The last gear of a gearmotor meshes with the customer's timer. Its teeth are specified: 47, module 0.6, 20°, no profile shift, 3 mm face. Take the gearbox cover's front face as zero, forward positive.

The face must lie from 5.3 to 8.3. The shaft is 4.98 mm across and ends at 8.6. A 1.5 mm spring pin, 8 mm long, crosses it at 2.7; the pin is the overload link, breaks at about 4 N m, and must be driven out with the gearbox closed. The cover has a 10 mm hole round the shaft, and 0.9 mm down inside it lies a ball bearing's inner ring, 8.5 mm outside, against which the gear should seat.

Tooth load is 30 N, or 220 N stalled. The gear runs in the timer's dry case. Total mass is tight. Build 300 a year.

Stalled, a tooth sees about 220 / (3 × 0.6 × 0.40) = 310 MPa in bending, and about 390 MPa as the pin breaks at 4 N m. Medium-carbon steel C45, normalised, in bar over 16 mm thick as this gear needs, yields at about 305 MPa and has a tensile strength of about 580 MPa. A stall just brings the skin of the tooth root to yield, and the load that breaks the pin takes it beyond. But the whole section gives way only at about 1.5 × 305 = 460 MPa, so the tooth holds and C45 is enough without hardening. The gear is turned with its hub, drilled, hobbed and yellow zinc plated against rust, as it runs without grease.

The hub is 8 mm across, which is the pin's length, and passes through the cover's hole with 1 mm all round. Its nose narrows to 7 mm, so it seats on the bearing's inner ring and nothing else. The pin hole lies between cover and toothed disc, where a punch reaches it from the side.

Four 6.5 mm holes at 8.6 mm radius lighten the disc by 398 mm³ × 7.85 = 3.1 g. They leave a 1.5 mm rim under the tooth roots and 5.7 mm of web between holes. The teeth are cut 0.05 mm thin for backlash. The 5 mm bore is chamfered 0.3 mm at both ends.

CAD program (CadQuery, mm):

```python
"""Output gear. Z runs forward along its axis; the cover's front face, the brief's zero, is at z = 37.5."""

from math import acos, cos, degrees, pi, radians, sin, tan
import cadquery as cq


def polar(r, angle):
    return r * cos(radians(angle)), r * sin(radians(angle))


EDGE = 0.3  # lead-in
OUTPUT_BEARING = (5, 16, 5, 8.5, 9)  # 625-2RS
COVER_REAR = 32.6
OUTPUT_SEAT_L = 4
PRESSURE_ANGLE = 20


def tip_d(gear):
    module, teeth, shift = gear
    return module * (teeth + 2 + 2 * shift)


GEAR = (0.6, 47, 0)
GEAR_BACKLASH = 0.05
GEAR_REAR = 42.8
GEAR_W = 3
WEB_HOLES, WEB_HOLE_R, WEB_HOLE_D, GEAR_HUB_D, COLLAR_D = 4, 8.6, 6.5, 8, 7
CROSS_PIN_D, CROSS_PIN_Z, CROSS_PIN_ANGLE = 1.5, 40.2, 45  # in a jam it shears, from 4 N m, before any tooth breaks
OUTPUT_D = OUTPUT_BEARING[0]
HUB_START = COVER_REAR + OUTPUT_SEAT_L
OUTPUT_GEAR = [
    (OUTPUT_D, HUB_START),
    (COLLAR_D, HUB_START),
    (COLLAR_D, HUB_START + 0.5),
    (GEAR_HUB_D, HUB_START + 1),
    (GEAR_HUB_D, GEAR_REAR),
    (tip_d(GEAR), GEAR_REAR),
    (tip_d(GEAR), GEAR_REAR + GEAR_W),
    (OUTPUT_D, GEAR_REAR + GEAR_W),
]


def tooth_gap(module, teeth, shift, backlash, rear, width):
    """The involute gap between two teeth, lying on X."""
    pitch_r, alpha = module * teeth / 2, radians(PRESSURE_ANGLE)
    base_r, root_r, over_r = pitch_r * cos(alpha), pitch_r + (shift - 1.25) * module, pitch_r + (shift + 1.3) * module

    def flank(r, side):
        roll = acos(min(base_r / r, 1))
        half_tooth = ((pi / 2 + 2 * shift * tan(alpha)) * module - backlash) / 2 / pitch_r + tan(alpha) - alpha - tan(roll) + roll
        return polar(r, side * degrees(pi / teeth - half_tooth))

    start_r = max(base_r, root_r + 0.3 * module)
    middle_r = (start_r + over_r) / 2
    return (
        cq.Workplane("XY", origin=(0, 0, rear))
        .moveTo(*flank(start_r, 1))
        .threePointArc(flank(middle_r, 1), flank(over_r, 1))
        .lineTo(*flank(over_r, -1))
        .threePointArc(flank(middle_r, -1), flank(start_r, -1))
        .lineTo(*flank(root_r, -1))
        .lineTo(*flank(root_r, 1))
        .close()
        .extrude(width)
    )


# turned blank
gear = (
    cq.Workplane("XZ")
    .polyline([(d / 2, z) for d, z in OUTPUT_GEAR])
    .close()
    .revolve(360, (0, 0, 0), (0, 1, 0))
    .edges(cq.selectors.RadiusNthSelector(0))
    .chamfer(EDGE)
)

# teeth
teeth = GEAR[1]
gap = tooth_gap(*GEAR, GEAR_BACKLASH, GEAR_REAR, GEAR_W).val()
gaps = cq.Workplane("XY").polarArray(0, 180 / teeth, 360, teeth).eachpoint(lambda loc: gap.moved(loc))
gear = gear.cut(gaps)

# web holes
web_holes = (
    cq.Workplane("XY", origin=(0, 0, GEAR_REAR))
    .polarArray(WEB_HOLE_R, 0, 360, WEB_HOLES)
    .circle(WEB_HOLE_D / 2)
    .extrude(GEAR_W)
)
gear = gear.cut(web_holes)

# cross pin hole, through both sides of the hub
cross_pin = (
    cq.Workplane(cq.Plane(origin=(0, 0, CROSS_PIN_Z), xDir=(0, 0, 1), normal=(*polar(1, CROSS_PIN_ANGLE), 0)))
    .circle(CROSS_PIN_D / 2)
    .extrude(GEAR_HUB_D, both=True)
)
gear = gear.cut(cross_pin)

result = gear
```
